- Pulls down a clamp block that locks the platter of a rotary table. It is turned by a side handle.
- Datum: the top of the clamp block, which is 15 mm thick with an 8.5 mm hole. Below it the cast iron body has an M8 thread 16 mm deep.
- The handle screws in from the side with an M6 end 9.5 mm long, behind a 7.5 mm shoulder. Its thick end is 11 mm in diameter and must pass over the block.
- The platter's rim stands 7.5 mm from the screw's axis. Its working face is 18 mm above the datum, and overhanging work must pass over the clamp.
- When tight, the handle must point away from the platter. It opens by a quarter turn.
- A hand pushes with 100 N, 35 mm from the axis, which gives an estimated pull of 2.4 kN.
- Coolant and chips everywhere; 3,000 a year.

Platter and overhanging work box in the head. At 12 mm diameter it clears the rim by 1.5 mm, and at 14 mm height it stays 4 mm below the working face.

The handle's M6 hole crosses the head 8 mm up, so the handle's 11 mm end passes 2.5 mm above the block. An 8 mm spot face gives its shoulder a flat seat on the round head. A handle that came tight towards the platter would strike the rim. Where it comes tight depends on the start of both threads and on the block's thickness: 0.1 mm of height turns it by 29°. So the screw alone does not meet this need: shims of 12 mm outside diameter, up to 1.2 mm together in steps of 0.1 mm, must be laid under the head at assembly until the tight handle points away from the platter and can still open by a quarter turn without meeting the rim. Even then the head stays 2.8 mm below the working face, and 12.8 mm of the shank is in the body's thread.

The shank is 29 mm long: 15 mm through the block and 14 mm in the body's thread, which leaves 2 mm below the tip.

Its weakest section is the 6.25 mm thread relief under the head. There 2,400 N / 30.7 mm² gives 78 MPa of tension, and the hand's 3.5 N m adds at most 3,500 / 48 mm³ = 73 MPa of shear. C45 carries both. The screw is turned from bar, then spot-faced, tapped and satin chromed.

CAD program (build123d, mm):

```python
"""Clamp screw, drawn upside down: z = 0 is the underside of the head (without shims, the top of the clamp block), the shank points to +z and the head to -z."""

from build123d import *

PITCH = {3: 0.5, 4: 0.7, 5: 0.8, 6: 1, 8: 1.25, 36: 1.5}  # ISO metric coarse; M36 is fine
RELIEF_R = 0.75
CLAMP_HEAD_D = 12
CLAMP_HEAD_H = 14
CLAMP_SHANK = 29
HANDLE_H = 8
HANDLE_SEAT = 4.5
HANDLE_SPOT_D = 8
UP = (Align.CENTER, Align.CENTER, Align.MIN)


def chamfered(points):
    """Corners (r, z) of a half section; a corner (r, z, c) is broken by c."""
    corners = []
    for k, (r, z, *c) in enumerate(points):
        if not c:
            corners.append((r, z))
            continue
        for other in points[k - 1], points[(k + 1) % len(points)]:
            step = (Vector(other[:2]) - Vector(r, z)).normalized() * c[0]
            corners.append((r + step.X, z + step.Y))
    return corners


def half_section(points, round_at=()):
    """round_at: radii of the grooves whose corners are rounded."""
    with BuildSketch(Plane.XZ) as section:
        Polygon(*chamfered(points), align=None)
        for r in round_at:
            fillet(section.vertices().filter_by_position(Axis.X, r - 0.01, r + 0.01), RELIEF_R)
    return section.sketch


def radial(angle, r, z):
    """A place on a round face, with z pointing outward."""
    return Rot(Z=angle) * Location((r, 0, z), (0, 90, 0))


def stud(d, length):
    """Half section of a threaded end that stands on a shoulder at z = 0: relief, thread, chamfered tip."""
    root, relief = d / 2 - 0.7 * PITCH[d], max(2, 1.6 * PITCH[d])
    return [(root, 0), (root, relief), (d / 2, relief), (d / 2, length, 0.7 * PITCH[d]), (0, length)]


CLAMP_SCREW = [(0, -CLAMP_HEAD_H), (CLAMP_HEAD_D / 2, -CLAMP_HEAD_H, 0.6), (CLAMP_HEAD_D / 2, 0), *stud(8, CLAMP_SHANK)]

with BuildPart() as screw:
    revolve(half_section(CLAMP_SCREW), Axis.Z)
    # the hole may lie at any angle to the thread, as shims under the head set where the handle comes tight; it is tapped right through
    with Locations(radial(0, HANDLE_SEAT, -HANDLE_H)):
        Hole(6 / 2)
        Cylinder(HANDLE_SPOT_D / 2, 2, align=UP, mode=Mode.SUBTRACT)

result = screw.part
```
